The supply and control leads of a bench robot come in through one small panel at the back of its base. Origin: panel centre, x across, y up.

- Drops into a recess 42.6 × 56.6 mm, 3 mm deep, with corners of 3.3 mm radius.
- Behind it is a window of 33 × 41 mm, with a 1 mm sealing cord round it on a line of 36.8 × 44.8 mm.
- Four M2.5 threads in the base at x ±16.5, y ±24.3 mm.
- Carries three sockets and a push button, all with M12×1 bodies. Each has a ring nut behind, 14.5 mm across and 3 mm thick, that must pass the window.
- Cable plugs are 15 mm across and tightened by fingers.
- Must resist plugging by hand; IP54, indoors.
- Quantity: 1,500 a year.

Four M12 bodies have to share a 33 mm wide window and still leave room for fingers. I set them at x ±9 and y ±11 mm. The nuts then clear the window's sides by 0.25 mm, and neighbouring plugs have 3 mm between them across and 7 mm up and down. Wider spacing across would catch the nuts on the base.

The panel is 5052 sheet, 42 × 56 × 3 mm with 3 mm corners, flush with its recess. The thickness gives each M12×1 body three turns of thread in the panel itself; the ring nut behind then locks it. Thinner sheet would give fewer turns.

The four corner screws are countersunk, so no head gets in the way of a plug. The back stays flat for the sealing cord. The outline is laser-cut, and the holes are drilled in a jig and tapped.

CAD program (CadQuery, mm):

```python
"""Connector panel."""

import cadquery as cq

CLEAR = {2: 2.4, 2.5: 2.9, 3: 3.4, 4: 4.5, 5: 5.5, 6: 6.6}
SUNK_HEAD = 2.24  # ISO 10642, times the thread
PANEL_W = 42
PANEL_H = 56
PANEL_T = 3
PANEL_SCREWS = [(x, y) for x in (-16.5, 16.5) for y in (-24.3, 24.3)]
PANEL_PORTS = {"power": (-9, -11), "network": (9, -11), "button": (-9, 11), "stop": (9, 11)}  # seen from outside, facing the plugs

result = (
    cq.Workplane("XY")
    .box(PANEL_W, PANEL_H, PANEL_T, centered=(True, True, False))
    .edges("|Z")
    .fillet(3)
    .faces(">Z")
    .workplane(origin=(0, 0, PANEL_T))
    .pushPoints(PANEL_SCREWS)
    .cskHole(CLEAR[2.5], SUNK_HEAD * 2.5, 90)
    .faces(">Z")
    .workplane(origin=(0, 0, PANEL_T))
    .pushPoints(list(PANEL_PORTS.values()))
    .hole(12)  # M12x1, IEC 61076-2
)
```
